A toothed belt turns the spline nut that rotates a robot's tool. The nut needs its pulley.

- Belt: 3GT, 3 mm pitch, 20 mm wide, from an 18-tooth flanged pulley; reduction 3.56:1.
- Datum: the nut's upper end face, heights upward. The belt runs from -9 to +11 mm.
- The nut has a 20 mm pilot, 2 mm high, and four M3 threads 8 mm deep on a 29 mm circle.
- Its bearing's outer ring, 48 mm across, stands still and reaches up to -2 mm. The housing floor is at -11 mm, and the housing's bore is 65 mm.
- Above, another pulley turns independently. Its face is at +13 mm, and four M3 screw heads on a 29 mm circle hang from it to +10 mm.
- Peak torque 12 N m. Low inertia is wanted.
- 1,000 pulleys a year.

The reduction needs 3.56 × 18 = 64 teeth. I turn the pulley from 6061-T6 stock sold with its teeth already cut; it is 60.4 mm across the tips. It has no flanges, because the small pulley's flanges guide the belt.

The belt lies partly below the nut's face, beside the bearing. So the rim hangs down to -10 mm round the bearing ring, with a 50 mm recess that clears it by 1 mm. About 4 mm of rim remains under the tooth roots. The toothed width is 22 mm, 1 mm more than the belt on each side.

A 6 mm web sits on the nut's pilot. Four M3 screws hold it, each carrying 12 / (4 × 0.0145) = 207 N at the peak. Their heads lie in a 38 mm well, ending at +9 mm. The heads hanging from the pulley above enter the same well and pass 1 mm over them.

The part in CadQuery (millimetres):

```python
"""Pulley U3."""

import math
import cadquery as cq


def polar(radius, angle, centre=(0, 0)):
    return centre[0] + radius * math.cos(math.radians(angle)), centre[1] + radius * math.sin(math.radians(angle))


def ring(diameter, count, start=0, centre=(0, 0)):
    return [polar(diameter / 2, start + k * 360 / count, centre) for k in range(count)]


CLEAR = {3: 3.4, 4: 4.5, 5: 5.5, 6: 6.6, 8: 9}
LEAD_IN = 0.5
NUT_PILOT = 20
NUT_BOLTS = ring(29, 4, 45)
GT_PITCH = 3
CORD = 0.381
GT_GROOVE = [(1.16, 0), (0.99, 0.06), (0.9, 0.22), (0.8, 0.59), (0.6, 0.93), (0, 1.17)]  # half width and depth, along the tip's round, the flank and the root
BELT_U2 = (88, 18, 64)
U3_TEETH = (-10, 12)
U3_WEB = 6
U3_RECESS = 50
U3_WELL = 38


def pulley_radius(teeth):
    return GT_PITCH * teeth / (2 * math.pi) - CORD


def groove_points(teeth, k):
    """Across the k-th 3GT groove, from land to land."""
    across = [*[(-half, depth) for half, depth in GT_GROOVE], *GT_GROOVE[-2::-1]]
    return [polar(r := pulley_radius(teeth) - depth, k * 360 / teeth + math.degrees(half / r)) for half, depth in across]


def toothed_rim(teeth, z0, z1):
    outline = cq.Workplane("XY", origin=(0, 0, z0)).moveTo(*groove_points(teeth, 0)[0])
    for k in range(teeth):
        points = groove_points(teeth, k)
        for i in range(0, len(points) - 1, 2):
            outline = outline.threePointArc(points[i + 1], points[i + 2])
        land = polar(pulley_radius(teeth), (k + 0.5) * 360 / teeth)
        outline = outline.threePointArc(land, groove_points(teeth, k + 1)[0])
    return outline.close().extrude(z1 - z0)


def pulley_u3_inside():
    """The profile of the bore, as (radius, z), to be revolved about Z."""
    (low, high), bore, recess, well = U3_TEETH, NUT_PILOT / 2, U3_RECESS / 2, U3_WELL / 2
    return [
        (0, low), (recess + LEAD_IN, low), (recess, low + LEAD_IN), (recess, 0),
        (bore + 0.3, 0), (bore, 0.3), (bore, U3_WEB),
        (well, U3_WEB), (well, high), (0, high),
    ]


inside = cq.Workplane("XZ").polyline(pulley_u3_inside()).close().revolve(360, (0, 0), (0, 1))
bolts = cq.Workplane("XY").pushPoints(NUT_BOLTS).circle(CLEAR[3] / 2).extrude(U3_WEB)

result = toothed_rim(BELT_U2[2], *U3_TEETH).cut(inside).cut(bolts)
```
